Two of these join the tube of a prosthetic shin to the alignment domes above and below it, so 3,000 are needed a year. Heights run along the tube from the dome's centre.
- Dome: R26. On it stands a pyramid, 17.5 mm across at its top, height 35.5, with four faces undercut by 14°.
- Four M8 set screws press square on those faces at height 31. They lock the joint and tilt it by up to 7° each way.
- Neighbours to clear at full tilt: a flat face at height 16 round each dome's foot and, round the upper dome, the shin covers' rim, which ends at height 19 with its inside about 23 mm from the axis.
- Tube: Ø30 outside, 2 mm wall, cut square.
- Loads: 1,230 N along the tube with 132 N·m of bending, and 50 N·m of twist.
- The clinic must free and refit the tube with one hex key.
- Sweat, rain, and trousers sliding over it.

Nearly everything here is round about one axis, so it is turned from 7075-T6 bar. The lower end is a cup, Ø46 round the set screws, that sits on the dome. Its skirt draws in to Ø37 to clear neighbours when tilted. The four threads lean by 14° to meet the pyramid's faces squarely.

Above, the tube stands 25 mm deep on a ledge at height 40, in a barrel with a 4 mm wall. A 1.5 mm slit lets the barrel close, and ends in a 5 mm hole instead of a sharp notch.

One M5 screw closes it, 19 mm from the axis, close to the tube. At 10 N·m, which takes a class 12.9 screw, it pulls about 10 kN. With a friction of 0.1 the grip is 2π × 0.1 × 10 kN × 15 mm = 94 N·m, less what bending the barrel takes, against 50 N·m of twist. The lug runs out in a cone with R6.5 roots.

CAD program (build123d, mm):

```python
"""Tube clamp."""

import math
from build123d import *

CLEAR = {2.5: 2.7, 3: 3.4, 4: 4.5, 5: 5.5, 6: 6.6, 8: 9}
LEAD = 0.4  # lead-in chamfer of seats and spigots
DOME_R = 26
PYRAMID_W = 17.5
PYRAMID_TOP = 35.5
PYRAMID_SLOPE = 14
RECEIVER_D, RECEIVER_BORE, RECEIVER_RIM, RECEIVER_DEPTH = 46, 30, 37, 38
SEAT_LOW, RECEIVER_BAND = 18.7, (24.5, 33)
RECEIVER_SKIRT = [(RECEIVER_RIM / 2, SEAT_LOW), (19.5, 21.3), (RECEIVER_D / 2, RECEIVER_BAND[0])]  # clears its neighbours at full tilt
SET_SCREW_L = 16
SET_SCREW_Z = 31
TUBE_D = 30
CLAMP_D, CLAMP_FLOOR, CLAMP_END, CLAMP_LEDGE_D, CLAMP_PLAY = 38, 40, 65, 24, 0.05
LUG_X, LUG_W, LUG_ROOT, LUG_FOOT, LUG_SLOPE = 24, 22, 6.5, 46, 40
CLAMP_SCREW_X, CLAMP_SCREW_Z, CLAMP_SEAT, SLIT_W, SLIT_END, SLIT_HOLE_D = 19, 59.5, 10.5, 1.5, 43, 5
UP, DOWN = (Align.CENTER, Align.CENTER, Align.MIN), (Align.CENTER, Align.CENTER, Align.MAX)
CUT = Mode.SUBTRACT


def dome_radius(height):
    return math.sqrt(DOME_R**2 - height**2)


def outline(points, plane=Plane.XY, grown=0.0):
    with BuildSketch(plane) as sketch:
        Polygon(*points, align=None)
        if grown:
            offset(amount=grown, kind=Kind.INTERSECTION)
    return sketch.sketch


def half_section(*points):
    """The (radius, z) section of a turned piece."""
    return outline(points, Plane.XZ)


def slab(x, y, z):
    """A box between three pairs of limits."""
    return Solid.make_box(x[1] - x[0], y[1] - y[0], z[1] - z[0], Plane((x[0], y[0], z[0])))


def facing(at, out):
    """A place whose Z points out of the work."""
    return Plane(origin=at, z_dir=out).location


def pyramid_half(z):
    return PYRAMID_W / 2 - (PYRAMID_TOP - z) * math.tan(math.radians(PYRAMID_SLOPE))


SET_SCREW_TIP = pyramid_half(SET_SCREW_Z)
SET_SCREWS = [Rot(0, 0, 90 * k) * Pos(SET_SCREW_TIP, 0, SET_SCREW_Z) * Rot(0, 90 + PYRAMID_SLOPE, 0) * Pos(0, 0, SET_SCREW_L) for k in range(4)]


def receiver(*rest):
    """The cup that sits on a dome, with its four tapped holes; rest carries its outside round to the bore."""
    bore, low = RECEIVER_BORE / 2, (dome_radius(SEAT_LOW), SEAT_LOW)
    high = (bore, dome_radius(bore))
    with BuildPart() as part:
        with BuildSketch(Plane.XZ):
            with BuildLine():
                Polyline(low, *RECEIVER_SKIRT, *rest, (bore, RECEIVER_DEPTH), high)
                RadiusArc(low, high, -DOME_R)
            make_face()
        revolve(axis=Axis.Z)
        with Locations(*SET_SCREWS):
            Cylinder(4, 2 * SET_SCREW_L - 4, mode=CUT)
    return part.part


def clamp_outline():
    with BuildSketch() as sketch:
        Circle(CLAMP_D / 2)
        Rectangle(LUG_X, LUG_W, align=(Align.MIN, Align.CENTER))
        fillet(sketch.vertices().filter_by(lambda v: 10 < v.X < LUG_X - 1 and abs(v.Y) > 1), LUG_ROOT)
    return sketch.sketch


def lug_cone(r):
    """The point of the lug's underside at a radius."""
    return (r, LUG_FOOT + (r - CLAMP_D / 2) / math.tan(math.radians(LUG_SLOPE)))


def lug_relief():
    """What is turned away under the lug, as a (radius, z) section."""
    barrel = CLAMP_D / 2
    with BuildSketch(Plane.XZ) as sketch:
        Polygon((barrel, CLAMP_FLOOR), (CLAMP_D, CLAMP_FLOOR), lug_cone(CLAMP_D), lug_cone(barrel), align=None)
        fillet(sketch.vertices().sort_by_distance(lug_cone(barrel))[0], LUG_ROOT)
    return sketch.sketch


ON_LUG = facing((CLAMP_SCREW_X, -CLAMP_SEAT, CLAMP_SCREW_Z), (0, -1, 0))

barrel, socket = CLAMP_D / 2, (TUBE_D + CLAMP_PLAY) / 2
with BuildPart() as part:
    add(receiver((RECEIVER_D / 2, RECEIVER_BAND[1]), (barrel, CLAMP_FLOOR), (barrel, SLIT_END), (CLAMP_LEDGE_D / 2, SLIT_END), (CLAMP_LEDGE_D / 2, RECEIVER_DEPTH)))
    extrude(Plane.XY.offset(SLIT_END) * clamp_outline(), CLAMP_END - SLIT_END)
    revolve(lug_relief(), Axis.Z, mode=CUT)
    revolve(half_section((0, CLAMP_FLOOR), (socket, CLAMP_FLOOR), (socket, CLAMP_END - LEAD), (socket + LEAD, CLAMP_END), (0, CLAMP_END)), Axis.Z, mode=CUT)
    add(slab((0, LUG_X), (-SLIT_W / 2, SLIT_W / 2), (SLIT_END, CLAMP_END)), mode=CUT)
    with Locations(facing((0, 0, SLIT_END), (1, 0, 0))):
        Cylinder(SLIT_HOLE_D / 2, LUG_X, align=UP, mode=CUT)
    with Locations(facing((CLAMP_SCREW_X, 0, CLAMP_SCREW_Z), (0, 1, 0))):
        Cylinder(2.5, LUG_W, align=UP, mode=CUT)
        Cylinder(CLEAR[5] / 2, LUG_W, align=DOWN, mode=CUT)
    with Locations(ON_LUG):
        Cylinder(4.5, LUG_W, align=UP, mode=CUT)

result = part.part
```
